This frame carries the left track's running gear on a pool cleaner's tub; 30,000 a year, under water.

Datum: rear wheel axis at the cleaner's midplane; figures run ahead / up / out. Left is as seen by someone who faces the nose.
- Fixed 8 mm axles at 0/0, 266/0 and 48/60. Wheel hubs start 147.5 out, the roller 149.2.
- Wheel rims start 145 out; their ring gears, radius 40.7, reach in to 140.5.
- Drive pinion at 19.1/19.1 in a flanged bush 14 × 16 × 12; teeth from 140 out.
- Brush gear at 284.7/-12.5: 16 mm hub, teeth from 140 out; the brush's collar on the same axis ends 117 out.
- Tub: wall up to 121.4 out, an 18.7 hole on the pinion's axis, and 8 mm bosses ending 132 out, for 3.9 mm screws, at 71 and 199 ahead, 13.5 down and 26.5 up.
- Side cover: four clips at 103 and 163 ahead, 25.5 up and down, hooking behind a 2 mm wall at 160 to 162 out.
- The track's lower run needs side guidance; its teeth start 151.5 out.
- Knock: 200 N on a wheel, 165.5 out.

Axles, gear bearings and clips must keep their places to each other, so one ASA moulding holds them all. It is a tray with 2.5 mm walls that houses the ring gears, plus a tower for the roller.

The knock decides the axle bosses. Each wheel axle sits in 24 mm of bore. The load acts 18 mm outside the boss, or 30 mm from the bore's middle: 6 × 6,080 / (8 × 24.2²) + 1 = 9 MPa on the plastic, which it bears. The bores are reamed to 7.95 mm for a press fit, and ribs cross the tray at both wheels to keep the axles square.

The pinion's bush is pressed into a reamed 16 mm seat. Behind it an 18.6 mm spigot enters the tub's hole and centres the frame on the pinion's axis. Sockets take the tub's four bosses.

Four hollow turrets bring the clip walls out between the track's runs. A rail along the bottom ends 0.5 mm short of the track's teeth and keeps the lower run from wandering inward.

The part in CadQuery (millimetres):

```python
"""Left frame. The origin lies on the midplane, 133 ahead of the brief's datum and 55.5 below it; ahead is -y, up is z, out is -x. The frame is drawn at +x, as the right one, and mirrored."""

import math
import cadquery as cq

WALL = 2.5
DRAFT = 1.0
CORE_DRAFT = 0.55
COVE, ROOT = 1.2, 0.8  # radii of inside corners between walls, and at the roots of ribs and bosses
FAR = 600  # reach of cutting blocks
CLEAR = 4.3
BOSS = 8.0
TRACK_IN = 148.5
WHEEL_Y = 133
WHEEL_Z = 55.5
ROLLER_Y = 85
ROLLER_Z = 115.5
TEETH_BACK = 3  # the inner teeth end short of both edges
WHEEL_WEB = 148.5
AXLE_BORE = 7.95
MODULE = 1.5
RING_TEETH, PINION_TEETH, BRUSH_TEETH = 48, 12, 18
GEAR_X = 140
PINION_ANGLE = 135  # from +y, about the wheel's axle
PINION_OFF, BRUSH_OFF = (MODULE * (RING_TEETH - n) / 2 for n in (PINION_TEETH, BRUSH_TEETH))
PINION_Y, PINION_Z = WHEEL_Y + PINION_OFF * math.cos(math.radians(PINION_ANGLE)), WHEEL_Z + PINION_OFF * math.sin(math.radians(PINION_ANGLE))
BRUSH_HUB = 16
PINION_BORE, PINION_SEAT, PINION_BUSH_L, PINION_BUSH_X = 14, 16, 11, GEAR_X - 1.4  # the pinion runs in a flanged bush 14 x 16 x 12, pressed into a reamed seat
JOURNAL_X, SPIGOT_X, SPIGOT_D = PINION_BUSH_X - PINION_BUSH_L - 1, 118.5, 18.6  # the end of the bush's seat, and the frame's spigot behind it in the tub's wall
BRUSH_R = 44
BRUSH_Z = BRUSH_R - 1  # the floor bends each soft fin as it passes, by about 5 at its tip
BRUSH_ANGLE = 180 + math.degrees(math.asin((WHEEL_Z - BRUSH_Z) / BRUSH_OFF))
BRUSH_Y = -WHEEL_Y + BRUSH_OFF * math.cos(math.radians(BRUSH_ANGLE))
COLLAR_OUT = 117
FRAME_X, FRAME_OUT, HOUSING_R = 123, 144.5, 44
FRAME_SCREWS = [(y, z) for y in (-66, 62) for z in (42, 82)]
FRAME_SEAT = 132
SNAPS = [(y, z) for y in (-30, 30) for z in (30, 81)]
SNAP_X = 160
SNAP_W = 10
SNAP_T = 2
SLOPE = math.tan(math.radians(7))
RIM_Z = 138.5
FLOOR_Z, CREASE_Z, FLARE_Z = 25, 86, RIM_Z - 18.5  # heights of the tub's outlines, from its floor to its flare
TUB_REAR = 165
FLOOR_R = 12
TUB_ROWS = [  # height, slope, half width, rear, corner radius, and the shares of a wall inward and upward
    (FLOOR_Z, 0, 119.4, 147, 34, 1.1, 1),
    (CREASE_Z, 0, 120.6, TUB_REAR - 1, 35, 1, 0),
    (FLARE_Z, SLOPE, 121.4, TUB_REAR, 36, 1, 0.75),
]


def lean(height, angle=DRAFT):
    return abs(height) * math.tan(math.radians(angle))


def polar(r, angle):
    return r * math.cos(math.radians(angle)), r * math.sin(math.radians(angle))


def peg(at, way, d, length, draft=DRAFT):
    """A round peg or pin hole, d across at its start, that narrows along its way."""
    at, way = cq.Vector(*at), cq.Vector(*way)
    if not draft:
        return cq.Solid.makeCylinder(d / 2, length, at, way)
    return cq.Solid.makeCone(d / 2, d / 2 - lean(length, draft), length, at, way)


def oblong(plane, u, v, half_u, half_v, r):
    """A rectangle about (u, v) with corners of radius r."""
    outline = cq.Workplane(plane)
    if not r:
        return outline.moveTo(u, v).rect(2 * half_u, 2 * half_v).val()
    arcs = []
    for a, b, turn in ((1, 1, 0), (-1, 1, 90), (-1, -1, 180), (1, -1, 270)):
        x, y = u + a * (half_u - r), v + b * (half_v - r)
        arcs.append([(x + dx, y + dy) for dx, dy in (polar(r, turn + t) for t in (0, 45, 90))])
    outline = outline.moveTo(*arcs[0][0])
    for (_, middle, end), after in zip(arcs, arcs[1:] + arcs[:1]):
        outline = outline.threePointArc(middle, end)
        if math.dist(end, after[0]) > 1e-6:
            outline = outline.lineTo(*after[0])
    return outline.close().val()


def pad(y, z, half_y, half_z, start, end, r=0, draft=DRAFT):
    """A drafted block along x: it has its sizes at start, and narrows toward end."""
    less = lean(end - start, draft)
    ends = [
        oblong(cq.Plane.named("YZ", origin=(x, 0, 0)), y, z, half_y - d, half_z - d, max(r - d, 0.3) if r else 0)
        for x, d in ((start, 0), (end, less))
    ]
    return cq.Solid.makeLoft(ends, True)


def inside_corners(part, where):
    """The sharp hollow edges of a moulding; where chooses among them by their middles."""
    body = part.val()
    sides = {}
    for face in body.Faces():
        for edge in face.Edges():
            sides.setdefault(edge.hashCode(), []).append((face, edge))
    found = []
    for pair in sides.values():
        edge = pair[0][1]
        if len(pair) != 2 or edge.Length() <= 0.01:
            continue
        middle = edge.positionAt(0.5)
        if not where(*middle.toTuple()):
            continue
        a, b = (face.normalAt(middle) for face, _ in pair)
        # above one face and behind the other there is material only in a hollow corner
        if a.cross(b).Length > 0.5 and body.isInside(middle + (a - b) * 0.01):
            found.append(edge)
    return found


def tub_hull(wall=0.0):
    """The tub below its flare: outlines with round corners, the upper one in a sloping plane."""
    outlines = []
    for z0, slope, half, rear, r, inward, upward in TUB_ROWS:
        inset, stretch = wall * inward, math.hypot(1, slope)
        plane = cq.Plane(origin=(0, 0, z0 + wall * upward), xDir=(1, 0, 0), normal=(0, -slope, 1))
        outlines.append(oblong(plane, 0, 0, half - inset, rear * stretch - inset, r - inset))
    hull = cq.Workplane(obj=cq.Solid.makeLoft(outlines, True))
    return hull.faces("<Z").edges().fillet(FLOOR_R - wall)


AXLES = [(WHEEL_Y, WHEEL_Z), (-WHEEL_Y, WHEEL_Z), (ROLLER_Y, ROLLER_Z)]
AXLE_BOSSES = (WHEEL_WEB - 1.3, WHEEL_WEB - 1.3, TRACK_IN + TEETH_BACK - 2.6)


def frame_body(wall=0.0):
    """The gear housing between tub and track; at the rear a bevelled nose closes the gap to the tub's corner."""
    r = HOUSING_R - wall
    tray = pad(0, WHEEL_Z, WHEEL_Y + r, r, FRAME_OUT + bool(wall), 95, r)
    bevel = (
        cq.Workplane("XZ")
        .polyline([(90, -5), (90, 50 + 1.4 * wall), (FRAME_X + 5, 12 + 1.4 * wall), (FRAME_X + 5, -5)])
        .close()
        .extrude(-200)
    )
    nose = (
        cq.Workplane("XY")
        .polyline([(FRAME_X + 4, 140 + wall), (95, 141 + wall), (95 + 1.25 * wall, 145 + wall), (119 + 1.2 * wall, 180), (FRAME_X + 4, 180)])
        .close()
        .extrude(110)
        .cut(bevel)
        .cut(tub_hull(-0.4 - wall))
    )
    tower = pad(ROLLER_Y + 2, 109.3, 17 - wall, 17.3 - wall, FRAME_OUT + bool(wall), FRAME_X + wall, 4 - wall / 2)
    behind = cq.Workplane("XY").box(FRAME_X + wall, 2 * FAR, 2 * FAR, centered=(False, True, True)).cut(nose)
    return cq.Workplane(obj=tray).cut(behind).union(tower)


def make_right_frame():
    out, back, floor = (1, 0, 0), (-1, 0, 0), FRAME_X + WALL
    frame = frame_body().cut(frame_body(WALL))
    frame = frame.newObject(inside_corners(frame, lambda x, y, z: abs(x - floor) < 0.01)).fillet(COVE)

    rail_z, rail_x = WHEEL_Z - HOUSING_R - 1, TRACK_IN + TEETH_BACK - 0.5  # guides the track's lower run
    frame = frame.union(pad(0, rail_z, 70, 3.4, FRAME_OUT - 0.5, rail_x))
    frame = frame.cut(pad(0, rail_z, 68, 1.5, rail_x, FRAME_OUT + 1.5))
    ribs = [(0, WHEEL_Z, WHEEL_Y, 0.75), *((y, WHEEL_Z, 0.75, HOUSING_R - 1.2) for y in (WHEEL_Y, -WHEEL_Y))]  # they keep the axles square under a knock
    frame = frame.union(cq.Workplane().add([pad(*rib, GEAR_X - 1, FRAME_X + 1, 0, -0.6) for rib in ribs]))

    # bosses of axles, gears, screws and snaps
    axle_bosses = [peg((end, y, z), back, 12.2, end - FRAME_X - 1, -CORE_DRAFT) for (y, z), end in zip(AXLES, AXLE_BOSSES)]
    gear_bosses = [
        peg((end, y, z), back, d + 4.6, end - FRAME_X - 0.6, -CORE_DRAFT)
        for end, y, z, d in ((PINION_BUSH_X, PINION_Y, PINION_Z, PINION_SEAT), (GEAR_X - 0.4, BRUSH_Y, BRUSH_Z, BRUSH_HUB))
    ]
    spigot = (
        cq.Workplane("XY", origin=(0, PINION_Y, PINION_Z))
        .polyline([(FRAME_X, 0), (FRAME_X, SPIGOT_D / 2), (SPIGOT_X + 0.5, SPIGOT_D / 2 - 0.05), (SPIGOT_X, SPIGOT_D / 2 - 0.5), (SPIGOT_X, 0)])
        .close()
        .revolve(360, (0, 0), (1, 0))
    )
    collar = peg((FRAME_X, BRUSH_Y, BRUSH_Z), back, BRUSH_HUB + 4.6, FRAME_X - COLLAR_OUT - 0.4)
    screw_bosses = [peg((FRAME_SEAT + WALL, y, z), back, BOSS + 4.6, FRAME_SEAT - FRAME_X, -DRAFT) for y, z in FRAME_SCREWS]
    turrets = [pad(y, z, SNAP_W / 2 + 4, 6.5, SNAP_X + 2, FRAME_X + 1, 3, -DRAFT) for y, z in SNAPS]
    frame = (
        frame.union(cq.Workplane().add(axle_bosses))
        .union(cq.Workplane().add(gear_bosses))
        .union(spigot)
        .union(collar)
        .union(cq.Workplane().add(screw_bosses))
        .union(cq.Workplane().add(turrets))
    )
    hollows = [pad(y, z, SNAP_W / 2 + 2, 4.5, SNAP_X, FRAME_X, 1, -DRAFT) for y, z in SNAPS]
    hollows += [peg((FRAME_SEAT, y, z), back, BOSS + 0.3, FRAME_SEAT - FRAME_X, -DRAFT) for y, z in FRAME_SCREWS]
    frame = frame.cut(cq.Workplane().add(hollows))

    roots = inside_corners(frame, lambda x, y, z: (FRAME_X - 0.1 if z < WHEEL_Z + HOUSING_R - 1 else floor - 0.1) < x < GEAR_X and y < WHEEL_Y + 7)
    frame = frame.newObject(roots).fillet(ROOT)
    roots = inside_corners(frame, lambda x, y, z: x > FRAME_OUT + 1 or abs(y) < 1 and z < rail_z + 2)  # in the turrets and along the rail
    frame = frame.newObject(roots).fillet(ROOT)
    roots = inside_corners(frame, lambda x, y, z: WHEEL_Y + 9 < y < WHEEL_Y + 30 and WHEEL_Z < z < 80)  # the upright corners in the nose
    frame = frame.newObject(roots).fillet(ROOT)

    holes = [peg((FRAME_X, y, z), out, AXLE_BORE, 26, 0) for y, z in AXLES] + [peg((FRAME_SEAT, y, z), out, CLEAR, 3, 0) for y, z in FRAME_SCREWS]
    holes.append(peg((GEAR_X, BRUSH_Y, BRUSH_Z), back, BRUSH_HUB + 0.3, GEAR_X - COLLAR_OUT, CORE_DRAFT))
    holes.append(peg((PINION_BUSH_X, PINION_Y, PINION_Z), back, PINION_SEAT, PINION_BUSH_X - JOURNAL_X, 0))  # reamed H7 for the 14 x 16 bush
    holes.append(peg((JOURNAL_X, PINION_Y, PINION_Z), back, PINION_BORE + 1, JOURNAL_X - SPIGOT_X, -CORE_DRAFT))
    snap_slots = (
        cq.Workplane("YZ", origin=(SNAP_X - 1, 0, 0))
        .pushPoints([(y, z - math.copysign(0.5, z - WHEEL_Z)) for y, z in SNAPS])
        .rect(SNAP_W + 0.6, SNAP_T + 1.1)
        .extrude(4)
    )
    return frame.cut(cq.Workplane().add(holes)).cut(snap_slots)


result = make_right_frame().mirror("YZ")
```
